- Carries a motor's torque into a planetary stage: 6.1 Nm at peak, up to 6,600 rpm.
- Along the axis, z = 0 is the carrier's face.
- Planets: three, 36 teeth, module 0.5, 20°, on a 13.5 mm radius, z = 0.55 to 10.55. The ratio to a fixed 90-tooth ring must be 6:1.
- Front bearing: 6 × 15 × 5, z = −9 to −4. It locates the shaft endways.
- Rear bearing: 10 × 19 × 5, z = 17.5 to 22.5. It is fitted from the front end.
- Rotor: centres on 21 mm and rests at z = 26, with four M2.5 screws (45° + 90°k) and two 2.5 mm dowels (0°, 180°) on a 16 mm circle.
- Room at the front ends at z = −11.5.

A ratio of 6:1 against 90 teeth makes this an 18-tooth sun. Teeth, journals and rotor flange are one piece, so they run true to each other. It is turned from 16MnCr5, hobbed, case-hardened below the flange, and ground on the journals and pilot.

The rear bearing has to slide over the teeth. Their tips are therefore cut short, to 9.9 mm, which passes its 10 mm bore.

Behind the teeth, a 7.6 mm neck lets the hob run out. It is also the weakest section in torsion: 16 × 6,080 / (π × 7.6³) = 71 MPa.

A circlip groove in front of the 6 mm journal fixes the shaft endways.

The flange is 3 mm thick and takes the rotor's screws in M2.5 threads. Its two dowel holes are 2.49 mm, so every dowel is tight. If friction is ignored, each dowel carries 6.08 / 0.016 = 380 N.

CAD program (build123d, mm):

```python
"""Sun shaft."""

import math
from build123d import *

FLOOR_Z = 0
SLIP = 0.04
OVERSIZE = 0.01  # the k5 rear journal over its bearing's bore
MODULE, PRESSURE_ANGLE, BACKLASH = 0.5, 20, 0.025
SUN_TEETH = 18
GEAR_W = 11
FRONT_BEARING = (6, 15, 5)
REAR_BEARING = (10, 19, 5)
FRONT_Z = -9
REAR_Z = 17.5
SHAFT_NECK_D, SHAFT_FLANGE_D, SHAFT_FLANGE_Z, SHAFT_TOP = 7.6, 21, 23, 26
BELL_SCREW_R, BELL_SCREWS = 8, [45, 135, 225, 315]
BELL_PINS = [0, 180]
BELL_PIN_TIGHT_D = 2.49  # reamed under size, so that every m6 dowel is tight in the shaft's flange


def polar(r, angle):
    return r * math.cos(math.radians(angle)), r * math.sin(math.radians(angle))


def circle_of(r, angles):
    return [polar(r, a) for a in angles]


def broken(points):
    """A closed outline with its corners broken: (x, y, radius of the arc that ends there, positive if anticlockwise)."""
    out = []
    for k, (x, y, *mark) in enumerate(points):
        if not mark:
            out.append((x, y, 0))
            continue
        here, size = Vector(x, y), float(mark[0][1:])
        back, on = ((Vector(*points[i % len(points)][:2]) - here).normalized() for i in (k - 1, k + 1))
        rounded = mark[0][0] == "R"
        leg = size / math.tan(math.radians(back.get_angle(on)) / 2) if rounded else size
        a, b = here + back * leg, here + on * leg
        out += [(a.X, a.Y, 0), (b.X, b.Y, math.copysign(size, on.cross(back).Z) if rounded else 0)]
    return out


def outline(points, plane=Plane.XY):
    path = broken(points)
    with BuildSketch(plane) as sketch:
        with BuildLine():
            for (x0, y0, _), (x1, y1, radius) in zip(path[-1:] + path, path):
                if radius:
                    RadiusArc((x0, y0), (x1, y1), -radius)
                else:
                    Line((x0, y0), (x1, y1))
        make_face()
    return sketch.sketch


def section(points):
    """A half section to revolve about z."""
    return outline(points, Plane.XZ)


def level(z):
    return Plane.XY.offset(z)


def flank(teeth, radii, thickness):
    """Points (radius, half angle) up the involute of a tooth of that pitch thickness."""
    pitch_r = MODULE * teeth / 2
    base = pitch_r * math.cos(math.radians(PRESSURE_ANGLE))
    involute = lambda r: math.tan(math.acos(min(base / r, 1))) - math.acos(min(base / r, 1))
    return [(r, math.degrees(thickness / 2 / pitch_r + involute(pitch_r) - involute(r))) for r in radii]


def toothed(teeth, inner, outer, thickness, turn=0):
    """An involute wheel between two radii, with a tooth on +x before it is turned."""
    foot = max(inner, MODULE * teeth / 2 * math.cos(math.radians(PRESSURE_ANGLE)))
    side = flank(teeth, (foot, (foot + outer) / 2, outer), thickness)
    with BuildSketch() as wheel:
        with BuildLine():
            for k in range(teeth):
                at, step, root = turn + 360 * k / teeth, 360 / teeth, side[0][1]
                for way in (-1, 1):
                    ThreePointArc(*[polar(r, at + way * half) for r, half in side])
                    if foot > inner:
                        Line(polar(inner, at + way * root), polar(foot, at + way * root))
                Line(polar(outer, at - side[2][1]), polar(outer, at + side[2][1]))
                Line(polar(inner, at + root), polar(inner, at + step - root))
        make_face()
    return wheel.sketch


def spur(teeth):
    return toothed(teeth, MODULE * (teeth / 2 - 1.25), MODULE * (teeth / 2 + 1), math.pi * MODULE / 2 - BACKLASH)


FRONT_TOP, REAR_TOP = FRONT_Z + FRONT_BEARING[2], REAR_Z + REAR_BEARING[2]
SUN_TIP_R, CLIP_GROOVE = MODULE * (SUN_TEETH / 2 + 0.9), (5.7, 0.8)  # short tips, for the rear bearing to pass
REAR_JOURNAL_R = (REAR_BEARING[0] + OVERSIZE) / 2
SHAFT_END, SHAFT_PILOT_R = FRONT_Z - 2, (SHAFT_FLANGE_D - SLIP) / 2
SUN_SHAFT = [(0, SHAFT_END), (FRONT_BEARING[0] / 2, SHAFT_END, "C0.3"), (FRONT_BEARING[0] / 2, FRONT_Z - CLIP_GROOVE[1]), (CLIP_GROOVE[0] / 2, FRONT_Z - CLIP_GROOVE[1]),
             (CLIP_GROOVE[0] / 2, FRONT_Z), (FRONT_BEARING[0] / 2, FRONT_Z), (FRONT_BEARING[0] / 2, FRONT_TOP), (SHAFT_NECK_D / 2, FRONT_TOP), (SHAFT_NECK_D / 2, FLOOR_Z),
             (SUN_TIP_R, FLOOR_Z, "C0.3"), (SUN_TIP_R, GEAR_W), (SHAFT_NECK_D / 2, GEAR_W, "R1"), (SHAFT_NECK_D / 2, REAR_Z, "R1"), (REAR_JOURNAL_R, REAR_Z, "C0.15"),
             (REAR_JOURNAL_R, REAR_TOP), (6.2, REAR_TOP), (6.2, SHAFT_FLANGE_Z), (SHAFT_PILOT_R, SHAFT_FLANGE_Z), (SHAFT_PILOT_R, SHAFT_TOP, "C0.3"), (0, SHAFT_TOP)]

# The neck behind the teeth lets the hob run out
with BuildPart() as shaft:
    revolve(section(SUN_SHAFT), Axis.Z)
    with BuildSketch(level(FLOOR_Z)):
        Circle(SUN_TIP_R + 1)
        add(spur(SUN_TEETH), mode=Mode.SUBTRACT)
    extrude(amount=GEAR_W, mode=Mode.SUBTRACT)
    with Locations(circle_of(BELL_SCREW_R, BELL_SCREWS)):
        Hole(2.5 / 2)
    with Locations(circle_of(BELL_SCREW_R, BELL_PINS)):
        Hole(BELL_PIN_TIGHT_D / 2)

result = shaft.part
```
